The padded seat of a piano bench drops into a wooden frame, and this is the frame's front or back member. Datum: the middle of its lower inner edge.

Requirements:
- It meets two short rails of the same section at the corners. The short rails' inner faces are 504 mm apart, the long rails' 284 mm.
- The cushion's hard edge is 13 mm thick and reaches 14 mm outward past the inner face. Its underside lies 42 mm up. It should drop in by hand and not slide about.
- Two steel angles hold the cushion down, each by a 4.2 x 13 mm screw into the inner face, 154 mm either side of the middle and 29.5 mm up.
- A player may put 1,500 N on this rail alone.
- The frame's outline stays within 600 x 380 mm.
- Bare legs and clothes rub against it. Satin black; 40,000 a year.

The cushion sets the section. A rebate 15 mm wide and 8 mm deep gives the cushion its ledge at 42 mm, with 1 mm of room at the edge. A 13 mm rim outside it keeps the cushion from sliding. That makes the rail 28 x 50 mm and 560 mm long.

For strength I count only the 28 x 42 mm below the rebate. With 1,500 N at the middle of a 504 mm span, the bending is 189 N m / 8,232 mm³ = 23 MPa, low for beech.

The ends are mitred, so no end grain shows. A plain glued mitre is weak, so each has two 8 mm dowel holes, 16 mm deep, at 11 and 31 mm up, clear of the rebate. The top outer edge is rounded to 10 mm for legs and clothes.

The rail is moulded and sawn from beech, drilled, and lacquered with the mitres masked for glue. The screws get 3 mm pilot holes.

The model, in OpenSCAD:

```openscad
/* Long rail. */

$fn = 96;

LENGTH = 560;
RAIL_T = 28;
RAIL_H = 50;
RAIL_ROUND = 10;
RIM = 13;
REBATE_H = 8; // depth of the cushion's rebate
LEG_H = 403;
EASE = 1.5;
PAD_T = 2;
BUFFER_T = 2;
DOWEL_D = 8;
DOWEL_L = 30;
DOWEL_INSET = 9;
DOWEL_ZS = [11, 31]; // two in each mitre
BASE_Z = PAD_T + LEG_H;
RAIL_Z = BASE_Z + BUFFER_T;
COVER_T = 1;
CLOTH_T = 0.5;
BRACKET_HOLE = 12;
BRACKET_X = 154;
BOARD_Z = RAIL_Z + RAIL_H - REBATE_H + COVER_T;
BRACKET_Z = BOARD_Z - COVER_T - CLOTH_T;
PILOT_D = 3;
PILOT_DEPTH = 14;
LONG_RAIL_PILOTS = [for (x = [-BRACKET_X, BRACKET_X]) [x, BRACKET_Z - BRACKET_HOLE - RAIL_Z]];
EPS = 0.01;

// Dowel holes of a rail's mitre, running from the mitre into the rail.
module dowel_holes(length, side) {
    for (z = DOWEL_ZS)
        translate([side * (length / 2 - RAIL_T + DOWEL_INSET), -DOWEL_INSET, z])
            rotate([90, 0, -45 * side])
                translate([0, 0, -EPS])
                    cylinder(d = DOWEL_D, h = DOWEL_L / 2 + 1 + EPS);
}

// Section of the rail, drawn in y and z
module profile() {
    difference() {
        hull() {
            translate([RAIL_ROUND - RAIL_T, RAIL_H - RAIL_ROUND])
                circle(r = RAIL_ROUND);
            for (y = [EASE - RAIL_T, -EASE])
                translate([y, EASE])
                    circle(r = EASE);
            translate([-EASE, RAIL_H - EASE])
                square(EASE);
        }
        // rebate
        translate([RIM - RAIL_T, RAIL_H - REBATE_H])
            square([RAIL_T - RIM + EPS, REBATE_H + EPS]);
    }
}

module bar() {
    rotate([90, 0, 90])
        linear_extrude(LENGTH + 2 * EPS, center = true)
            profile();
}

// 45 degree mitres, longest at the outer face
module mitred() {
    translate([0, 0, -EPS])
        linear_extrude(RAIL_H + 2 * EPS)
            polygon([
                [-LENGTH / 2 - RAIL_T, -2 * RAIL_T],
                [LENGTH / 2 + RAIL_T, -2 * RAIL_T],
                [LENGTH / 2 - 2 * RAIL_T, RAIL_T],
                [-LENGTH / 2 + 2 * RAIL_T, RAIL_T]
            ]);
}

module pilots() {
    for (p = LONG_RAIL_PILOTS)
        translate([p[0], EPS, p[1]])
            rotate([90, 0, 0])
                cylinder(d = PILOT_D, h = PILOT_DEPTH + EPS);
}

difference() {
    intersection() {
        bar();
        mitred();
    }
    for (side = [1, -1])
        dowel_holes(LENGTH, side);
    pilots();
}
```
